An optical encoder needs a flat floor between the motor's end casting and its own boards. Positions are radius and angle about the shaft axis; heights are from the casting's face.

- Casting: recess 46 mm across, with two M2.5 threads at 19 mm, 0° and 180°.
- Shaft and hub: 10 mm across, turning at 6000 rpm through the middle.
- Detector board: held by two M2×4 screws at 19.1 mm, 226° and 321°. The board and its insulation are 1.5 mm thick together.
- Its header's pin tails, in a field 5.5 × 1.7 mm at 18.8 mm, 294°, hang 0.3 mm below the insulation. The long side is tangential.
- Upper housing: two M2×14 screws at 19.8 mm, 20° and 200°, with heads 11.6 mm above the floor; two 1.9 mm pegs, 2.4 mm long, at 20.3 mm, 145° and 345°.
- No M2 screw may touch the casting.
- Quantity: 20,000 a year.

Every feature is a hole through a flat plate, so it is stamped from 5052 aluminium sheet, then drilled, tapped and tumbled. The drill makes the six small holes: four of 1.6 mm to be tapped M2, and two of 2.0 mm for the pegs. They are much narrower than the sheet is thick, and punches so slender would soon break.

The screws settle the thickness. The short ones reach 2.5 mm into the plate and the long ones 2.4 mm. A 3 mm plate gives each of them more than one diameter of thread and keeps their tips at least 0.5 mm off the casting. It also takes the full length of the pegs.

The outside is 45.8 mm, an easy drop into the 46 mm recess. The 13 mm bore leaves 1.5 mm round the turning hub. The M2.5 screws pass through 2.9 mm holes, and the pegs have 2.0 mm holes, close enough to locate the upper housing. An 8 × 3.2 mm slot, with its long side tangential, keeps the live pin tails at least 0.7 mm from the metal.

The part in build123d (millimetres):

```python
"""Encoder base."""

import math
from build123d import *

BASE_PILOT_D = 46
POST_R = 19
BASE_T, BASE_HOLE_D, BASE_SCREW_HOLE, LINK_WINDOW, BASE_D = 3, 13, 2.9, (8, 3.2), BASE_PILOT_D - 0.2
SENSOR_SCREW_R = 19.1
SENSOR_SCREW_ANGLES = (226, 321)
DUST_POST_R = 19.8
DUST_POST_ANGLES = (20, 200)
DUST_PEG_HOLE = 2
DUST_PEG_R = 20.3
DUST_PEG_ANGLES = (145, 345)
LINK_R = 18.8
LINK_ANGLE = 294
BASE_SCREWS = [(POST_R, 0), (-POST_R, 0)]


def polar(r, angle):
    return r * math.cos(math.radians(angle)), r * math.sin(math.radians(angle))


DUST_POSTS = [polar(DUST_POST_R, a) for a in DUST_POST_ANGLES]
DUST_PEGS = [polar(DUST_PEG_R, a) for a in DUST_PEG_ANGLES]
SENSOR_SCREWS = [polar(SENSOR_SCREW_R, a) for a in SENSOR_SCREW_ANGLES]
LINK_AT = Location((*polar(LINK_R, LINK_ANGLE), 0), LINK_ANGLE + 90)

with BuildPart() as part:
    with BuildSketch():
        Circle(BASE_D / 2)
        Circle(BASE_HOLE_D / 2, mode=Mode.SUBTRACT)
        with Locations(BASE_SCREWS):
            Circle(BASE_SCREW_HOLE / 2, mode=Mode.SUBTRACT)
        with Locations(DUST_POSTS + SENSOR_SCREWS):
            Circle(1, mode=Mode.SUBTRACT)
        with Locations(DUST_PEGS):
            Circle(DUST_PEG_HOLE / 2, mode=Mode.SUBTRACT)
        with Locations(LINK_AT):
            SlotOverall(*LINK_WINDOW, mode=Mode.SUBTRACT)
    extrude(amount=BASE_T)

result = part.part
```
